- Holds two speakers behind sound slots in the flanking walls of a hollow vehicle body.
- Datum: front face of an upright post, 30 mm wide, and its centreline. Two M6 threads in that face, 50 mm apart vertically.
- On the walls' inner faces, the slots' middles lie 181 mm to either side and 6 mm behind the datum, within 20 mm of the threads' mid-height. The walls face 55° away from straight ahead.
- Speakers: 80 x 80 x 40 mm, 320 g, two M4 threads in the back, 50 apart.
- Behind the post, from 30 mm behind the datum, stands a box 230 mm wide.
- Vibration from paving; damp air.
- 10 a year.

One folded strip can aim both speakers. Its flat middle bolts across the post, and two wings fold back by 55°, so each speaker faces its wall squarely. Its front then stands about 22 mm from the wall, and its centre, measured along the wall, within 20 mm of the slots' middle.

The box behind sets where the bends go. At 99 mm from the centreline the wings pass its corners by about 4 mm. They are 120 mm long, which backs the whole 80 mm speaker.

I use 2 mm 5052 aluminium, 90 mm high: it folds without cracking, and each wing carries only 320 g. All holes are laser-cut flat, 6.6 mm for the post and 4.5 mm for the speakers, before two bends on the brake. Anodising covers the damp.

The model, in CadQuery:

```python
"""Speaker bracket.

x runs across the post from its centreline, y up from the threads' mid-height, z back; the post's front face is at z = 2.
"""

import math
import cadquery as cq

SHEET = 2
BEND_R = 2
SPEAKER_BOLTS = 50
SPEAKER_HOLES = 50
WING_Y, WING_L, WING_ANGLE, WING_H, SPEAKER_U = 99, 120, 55, 90, 72
CLEAR = {3: 3.4, 4: 4.5, 5: 5.5, 6: 6.6, 8: 9}  # ISO 273
SIDES = (-1, 1)

COS, SIN = math.cos(math.radians(WING_ANGLE)), math.sin(math.radians(WING_ANGLE))
WING_TIP = (WING_Y + WING_L * COS, SHEET / 2 + WING_L * SIN)


def wing_frame(side):
    """On a wing's outer face, where its speaker sits, z toward the wall."""
    x = WING_Y + SPEAKER_U * COS + SHEET / 2 * SIN
    z = SHEET / 2 + SPEAKER_U * SIN - SHEET / 2 * COS
    return cq.Plane(origin=(side * x, 0, z), xDir=(-side * COS, 0, -SIN), normal=(side * SIN, 0, -COS))


# Half the sheet's section, with sharp bends
miter = SHEET / 2 * math.tan(math.radians(WING_ANGLE / 2))
half = [
    (WING_Y + miter, 0),
    (WING_TIP[0] + SHEET / 2 * SIN, WING_TIP[1] - SHEET / 2 * COS),
    (WING_TIP[0] - SHEET / 2 * SIN, WING_TIP[1] + SHEET / 2 * COS),
    (WING_Y - miter, SHEET),
]

bracket = (
    cq.Workplane("XZ")
    .polyline(half + [(-x, z) for x, z in reversed(half)])
    .close()
    .extrude(WING_H / 2, both=True)
)

# Inside of the bends, then outside
bracket = bracket.edges("|Y").edges(">>Z[1]").fillet(BEND_R)
bracket = bracket.edges("|Y").edges("<Z").fillet(BEND_R + SHEET)

bracket = (
    bracket.faces("<Z")
    .workplane(origin=(0, 0, 0))
    .pushPoints([(0, side * SPEAKER_BOLTS / 2) for side in SIDES])
    .hole(CLEAR[6])
)

for side in SIDES:
    bracket = bracket.cut(
        cq.Workplane(wing_frame(side))
        .pushPoints([(end * SPEAKER_HOLES / 2, 0) for end in SIDES])
        .circle(CLEAR[4] / 2)
        .extrude(1.5 * SHEET, both=True)
    )

result = bracket
```
